- Second bearing point of a robot's wrist joint. The joint's reducer, on the other side, already fixes the tilting body endways and against tipping; this side gives radial support only.
- Datum: the wrist's middle plane, distances outward along the joint's axis.
- Tilting body: holds a 61824 ball bearing (120 × 150 × 16 mm) from 84 to 100.
- Fixed cheek: inner face at 104, bore 152 mm, then a recess 192 mm across from 130 to the outer face at 150. A cover lies on that face; over the recess it is hollow up to 189, and the cables run through it.
- The body is already between the cheeks when this part is fitted.
- A motor's cables pass through the middle and need 85 mm.
- Radial load: 2 kN at most. The joint swings 130° each way.
- Every gram here hangs at the end of a 3 m arm.
- Ten a year.

If both sides held the body endways, the bearings would fight each other as the wrist warms up. The hub's shoulder therefore stops 1 mm short of the bearing, and its 120 mm journal is a slip fit, so the inner ring can float. With the usual 0.05 mm of play it would float only while the wrist is cool: aluminium outgrows the steel ring by 120 × 11.5 × 10⁻⁶ = 0.0014 mm a degree, so the ring would be gripped once the wrist is 36° warmer than the shop. The journal is therefore turned to 119.90 mm, and its 0.10 mm of play allows 72°.

It has to go in from outside, so its diameters grow outward: 120 mm in the bearing, 152 mm in the cheek's bore, then a 190 mm flange. Eight M8 screws hold the flange. At 12 mm thick in a 20 mm recess, it leaves 8 mm, so the screw heads end flush with the cheek's face and the hollow cover clears them.

A 92 mm bore passes the cables and leaves a 14 mm wall under the bearing, ample for 2 kN. With so little load, aluminium 6061-T6 saves weight where it counts. All its faces are round and coaxial, so it is turned and drilled.

The model, in CadQuery:

```python
"""Support hub."""

import cadquery as cq

CLEARANCE = 9  # M8
PLAY = 0.05  # running and slip fits

FORK = 104
TILT_SIDE = 100
SUPPORT_D = 152
SUPPORT_FLANGE = (190, 130, 142)
SUPPORT_FLOAT = 1  # the reducer alone locates the tilt body
JOURNAL_PLAY = 0.1  # in the bearing's steel ring, which the aluminium outgrows as the wrist warms
SUPPORT_SCREWS = (172, 8)  # pitch circle, count

SUPPORT_PROFILE = (
    (47, TILT_SIDE - 16),
    (59, TILT_SIDE - 16),
    (60 - JOURNAL_PLAY / 2, TILT_SIDE - 15),
    (60 - JOURNAL_PLAY / 2, TILT_SIDE + SUPPORT_FLOAT),
    (65, TILT_SIDE + SUPPORT_FLOAT),
    (65, FORK),
    (SUPPORT_D / 2 - 1, FORK),
    ((SUPPORT_D - PLAY) / 2, FORK + 1),
    ((SUPPORT_D - PLAY) / 2, SUPPORT_FLANGE[1]),
    (SUPPORT_FLANGE[0] / 2, SUPPORT_FLANGE[1]),
    (SUPPORT_FLANGE[0] / 2, SUPPORT_FLANGE[2]),
    (50, SUPPORT_FLANGE[2]),
    (46, SUPPORT_FLANGE[2] - 4),
    (46, TILT_SIDE - 15),
)

pitch_circle, count = SUPPORT_SCREWS

result = (
    cq.Workplane("XZ")
    .polyline(SUPPORT_PROFILE)
    .close()
    .revolve(360, (0, 0), (0, 1))
    .faces(">Z")
    .workplane(origin=(0, 0, 0))
    .polarArray(pitch_circle / 2, 180 / count, 360, count)
    .hole(CLEARANCE)
)
```
